This piece turns a handle's swing into a straight push on a switch mechanism; 2,000 a year, indoors, greased. Sizes run from the mechanism's spindle, at mid-stroke; travel is 27 mm each way, front to rear. An 8 mm crank pin drives it, 93.9 mm to the left, 49 mm in front and 33 mm below the sliding plane, dropping 10 mm towards both ends. Two slots 8.4 mm wide in a plate just below, 57.5 mm to the left, guide it; they are centred 59.5 mm in front and 20.5 mm behind. It pushes an arm, 14 mm wide and 3 mm thick, whose round end reaches 47 mm from the spindle, through 46 degrees to each side of pointing left, and must let a spring throw that arm ahead past the middle. It carries an 8 mm interlock pin, 93.9 mm left, 8 mm behind and 14 mm below. It must pass a fixed upright post, 7.1 mm across, that stands 73.5 mm straight to the left of the spindle and crosses the sliding plane. Sticking contacts raise the push to 330 N.

Crank pin and arm lie in planes at right angles, so one 3 mm plate is cut by laser and folded once. The leg that hangs down has an upright slot, 8.4 mm wide and 20 mm long, in which the crank pin rises and falls. The interlock pin is staked higher in the same leg.

Two staked pins, 80 mm apart, run in the guide slots. The push enters 36 mm to one side of them and leaves 42 mm to the other, so each takes about 330 × 78 / 80 = 320 N.

A fork pushes the arm. Its fingers are 43 mm apart round the 14 mm arm, which leaves the arm free to fly ahead. They are 7.5 mm wide, and each ends short of the spindle, where the turning arm still meets it. The front finger is loaded 30 mm from its root: 330 × 30 / 28 mm³ is about 350 MPa. That rules out S235 and leaves S355 just under yield, with no reserve if the contacts jam. Zinc plating completes it.

CAD program (CadQuery, mm):

```python
"""Slide. Its yoke takes the crank pin. Its fork is wide enough to let the drive arm fly ahead, and its tips follow the arm home.

x runs to the right, y to the rear and z up. At mid-stroke the spindle stands at x = 114.5, y = 49; z = 0 is the middle of the plate's thickness.
"""

from math import cos, radians, sin
import cadquery as cq


def polar(r, angle):
    return r * cos(radians(angle)), r * sin(radians(angle))


T = 1.5
PLATE = 3
LEFT = 11.5
TOP = 223
CEILING = TOP - T
HUB_Y, HUB_Z, THROW = 50, 128.5, 40  # the handle swings THROW degrees to each side of level
CRANK_R = 42
STROKE = 2 * CRANK_R * sin(radians(THROW))
AXIS = (114.5, 99)  # spindle
PIN = 8
TAIL_HOLE = 6.2
PLAY = 0.4
GAP = 20
SHOULDER = 3.3
FRAME_Z = CEILING - GAP
CAM_SWING = 46
DRIVE_R = 40
SLIDE_Z, LEG_X = FRAME_Z + 0.1 + PLATE / 2, LEFT + T + 2 * PLATE + SHOULDER / 2
GUIDE_X, GUIDES, ARM_W, FINGER = 57, (-10.5, 69.5), 14, 7.5
FORK_FRONT, FORK_REAR = 23, 20  # from the spindle to each finger at mid stroke
STAB_PIN_AT = (57, 189)

fork, root, near = AXIS[1] - HUB_Y, AXIS[0] - DRIVE_R - ARM_W / 2 - 1, GUIDE_X - 9
along, across = polar(1, CAM_SWING)
high, low = HUB_Z + CRANK_R - SLIDE_Z, HUB_Z + polar(CRANK_R, THROW)[0] - SLIDE_Z
neck, first, last, pin_z = 11, GUIDES[0] - 7, fork + FORK_REAR + FINGER, STAB_PIN_AT[1] - SLIDE_Z

# bent sheet, with an inside radius of PLATE
outer, inner = LEG_X - PLATE / 2, LEG_X + PLATE / 2
angle = (
    cq.Workplane("XZ", origin=(0, -neck, 0))
    .moveTo(outer, pin_z - 8)
    .lineTo(outer, PLATE / 2 - 2 * PLATE)
    .tangentArcPoint((2 * PLATE, 2 * PLATE))
    .lineTo(36, PLATE / 2)
    .lineTo(36, -PLATE / 2)
    .lineTo(inner + PLATE, -PLATE / 2)
    .tangentArcPoint((-PLATE, -PLATE))
    .lineTo(inner, pin_z - 8)
    .close()
    .extrude(-(neck + STAB_PIN_AT[0] + 8))
)

# yoke leg
leg = (
    cq.Workplane("YZ", origin=(LEG_X, 0, 0))
    .center(0, (low - 12 + pin_z) / 2)
    .rect(2 * neck, pin_z - low + 12)
    .extrude(PLATE / 2, both=True)
    .edges("|X")
    .fillet(2)
)

# plate and fork
plate = (
    cq.Workplane("XY")
    .polyline([(35, -neck), (near, -neck), (near, first), (root, first), (root, last), (near, last), (near, neck), (35, neck)])
    .close()
    .extrude(PLATE / 2, both=True)
)
for side, face in ((-1, FORK_FRONT), (1, FORK_REAR)):
    jaw = face + FINGER / 2
    y, tip = fork + side * jaw, AXIS[0] - (((STROKE + PLAY) / 2 - jaw) * along + (ARM_W + FINGER) / 2) / across
    finger = (
        cq.Workplane("XY")
        .center((GUIDE_X + tip) / 2, y)
        .slot2D(tip - GUIDE_X + FINGER, FINGER)
        .extrude(PLATE / 2, both=True)
    )
    plate = plate.union(finger)
plate = (
    plate.edges("|Z")
    .edges(cq.selectors.BoxSelector((near - 1, 0, -PLATE), (root + 1, last - 1, PLATE)))
    .fillet(3)
)

# crank pin slot, interlock pin hole and guide pin holes
yoke = (
    cq.Workplane("YZ", origin=(LEG_X, 0, 0))
    .center(0, (high + low) / 2)
    .slot2D(high - low + 2 + PIN + PLAY, PIN + PLAY, 90)
    .extrude(PLATE, both=True)
)
stab_hole = (
    cq.Workplane("YZ", origin=(LEG_X, 0, 0))
    .center(STAB_PIN_AT[0], pin_z)
    .circle(TAIL_HOLE / 2)
    .extrude(PLATE, both=True)
)
guide_holes = (
    cq.Workplane("XY")
    .pushPoints([(GUIDE_X, y) for y in GUIDES])
    .circle(TAIL_HOLE / 2)
    .extrude(PLATE, both=True)
)

result = angle.union(leg).union(plate).cut(yoke).cut(stab_hole).cut(guide_holes)
```
